An upright ball screw moves a slide on a vertical back plate. The wanted part guides the screw's lower end and holds two rubber buffers that end the slide's travel.

- Datum: the back plate's front face at x = 0, its middle at y = 0, the buffers' seat at z = 0.
- The screw's axis is at x = 55 mm. Its bearing is a 6002: 32 mm outside, 9 mm high, top at z = 0.
- Buffers with M6 studs stand at x = 14 mm, y = ±12 mm. They may have to stop 27 J in 8 mm.
- Two M6 screws come through the back plate at y = ±26 mm, z = -9 mm.
- Carriages pass at y = ±40 mm and a plate at x = 95 mm. The slide comes down to z = 2 mm.
- The back plate ends at z = -20 mm.
- 60 a year.

The slide leaves only 2 mm above the seat, so everything has to lie inside the thickness. I mill a bracket from 6061, 80 x 72 x 18 mm.

The bearing's seat is bored 9 mm deep to 31.98 mm, a tight fit that keeps the outer ring from turning. Below it a 27 mm hole goes through and leaves a 2.5 mm ledge under the ring.

The 18 mm thickness puts the two M6 edge threads at mid-height with 6 mm of metal above and below. They are 14 mm deep. A stop of 27 J in 8 mm means 3.4 kN on average, at 14 mm from the back plate. Rubber pushes back harder the further it is pressed, so the force ends at about twice that, 6.8 kN. Tilting about the lower edge, that pulls each screw with 6,800 x 14 / 9 / 2 = 5.3 kN, which M6 holds: the proof load in class 8.8 is 11.6 kN.

At 72 mm wide the bracket passes 4 mm inside the carriages. The front reaches 25 mm beyond the axis, with rounded corners, and keeps 9 mm of wall round the bearing.

CAD program (OpenSCAD, mm):

```openscad
// Screw foot.
//
// The origin is on the ball screw's axis, at the bracket's underside: the back plate's face is at x = -55 and the buffers' seat at z = 18.

$fn = 96;
eps = 0.01;

GUIDE_TOP = 30;  // size 20 profile rail: top of the block
BACK_T = 20;
SLIDE_X = BACK_T + GUIDE_TOP;
SLIDE = [50, 236, 60];
SCREW_X = SLIDE_X + SLIDE[0] / 2;
STOP_BLOCK = [28, 74, 30];
Z_BUFFERS_Y = [-12, 12];
SCREW_FOOT_T = 18;
SCREW_FOOT_HOLES = [-26, 26];
FOOT_BUFFERS = [for (y = Z_BUFFERS_Y) [BACK_T + STOP_BLOCK[0] / 2 - SCREW_X, y, SCREW_FOOT_T]];  // behind the ball screw

// A hole down from the origin.
module hole(d, depth) {
    translate([0, 0, -depth])
        cylinder(d = d, h = depth + eps);
}

// Bored to a fit, with a lead-in.
module fitted(d, depth, lead = 0.5) {
    hole(d, depth);
    translate([0, 0, -lead])
        cylinder(r1 = d / 2, r2 = d / 2 + lead + eps, h = lead + eps);
}

module outline(back, front, width, radius) {
    hull() {
        translate([back, -width / 2])
            square([front - radius - back, width]);
        for (side = [-1, 1])
            translate([front - radius, side * (width / 2 - radius)])
                circle(radius);
    }
}

t = SCREW_FOOT_T;

difference() {
    linear_extrude(t)
        outline(BACK_T - SCREW_X, 25, 72, 15);

    translate([0, 0, t]) {
        fitted(31.98, 9);  // N7 for a 6002
        hole(27, t + eps);
    }

    for (y = SCREW_FOOT_HOLES)
        translate([BACK_T - SCREW_X, y, t / 2])
            rotate([0, -90, 0])
                hole(6, 14);

    for (p = FOOT_BUFFERS)
        translate(p)
            hole(6, t + eps);
}
```
